Three battery sockets feed one contactor in a drone's power unit. Design the conductor that joins their plus poles to it.

Put the datum at the contactor's M8 stud, y pointing forward. The sockets' M6 terminals lie at y -46.5, at x -40, 8 and 56, with their seats level with the stud's. Two fuse holders for small converters are soldered on top at x ±20, from y -64 to -28; each is 10 mm wide. The next live conductor ends at y 22, at the same height, and must not be touched even when the contactor is open. Frame spacers leave 111 mm to each side.

It carries 390 A in loaded hover and 1,070 A for seconds, at 66.6 V. The space is closed and may get damp. One goes into each aircraft, so 80 a year.

All seats are level, so a flat plate does the job with no bends: 2 mm copper, laser-cut, tumbled, tinned and powder-coated except at its terminals and where the fuse holders are soldered. The coat guards against a dropped tool or damp.

It is a T. The crossbar, 152 x 36 mm, takes the three sockets and gives the fuse holders their full length. A tail 44 mm wide leads to the stud.

The tail carries the whole current in 88 mm²: 4.4 A/mm² in hover and 12 for the few seconds of a peak. Over the 47 mm to the terminals, hover makes about 1.4 W of heat, which the plate sheds easily. The tail ends 14 mm past the stud, enough for the nut, and leaves 8 mm of air to the next conductor. Inside corners have an 8 mm radius where the current turns.

CAD program (CadQuery, mm):

```python
"""Inlet busbar. Drawn from the middle of the aircraft, so the contactor's stud lies at y -178; the underside, which meets the seats, is at z = 0."""

import cadquery as cq

CLEAR = {3: 3.4, 4: 4.5, 5: 5.5, 6: 6.6, 8: 9, 10: 10.5}
BUS = 2
BUS_TAIL_W = 44
CONTACTOR_Y = -160
STUD_STEP = 18
INLET_Y, INLET_DEPTH, INLET_HALF, INLET_STEP = -242, 36, 76, 48
POLE_Y = 8
TERMINAL_X = -17.5


def inlet_terminals(side):
    return [(k * INLET_STEP + side * POLE_Y, INLET_Y - TERMINAL_X) for k in (-1, 0, 1)]


stud = CONTACTOR_Y - STUD_STEP
half = [
    (BUS_TAIL_W / 2, stud + 14),
    (BUS_TAIL_W / 2, INLET_Y + INLET_DEPTH),
    (INLET_HALF, INLET_Y + INLET_DEPTH),
    (INLET_HALF, INLET_Y),
]

result = (
    cq.Workplane("XY")
    .polyline([*half, *[(-x, y) for x, y in half[::-1]]])
    .close()
    .extrude(BUS)
    .edges("|Z and (not (<X or >X or >Y))")
    .fillet(8)
    .edges("|Z and (<X or >X or >Y)")
    .fillet(4)
    .faces(">Z")
    .workplane(origin=(0, 0, 0))
    .pushPoints(inlet_terminals(1))
    .hole(CLEAR[6])
    .faces(">Z")
    .workplane(origin=(0, 0, 0))
    .pushPoints([(0, stud)])
    .hole(CLEAR[8])
)
```
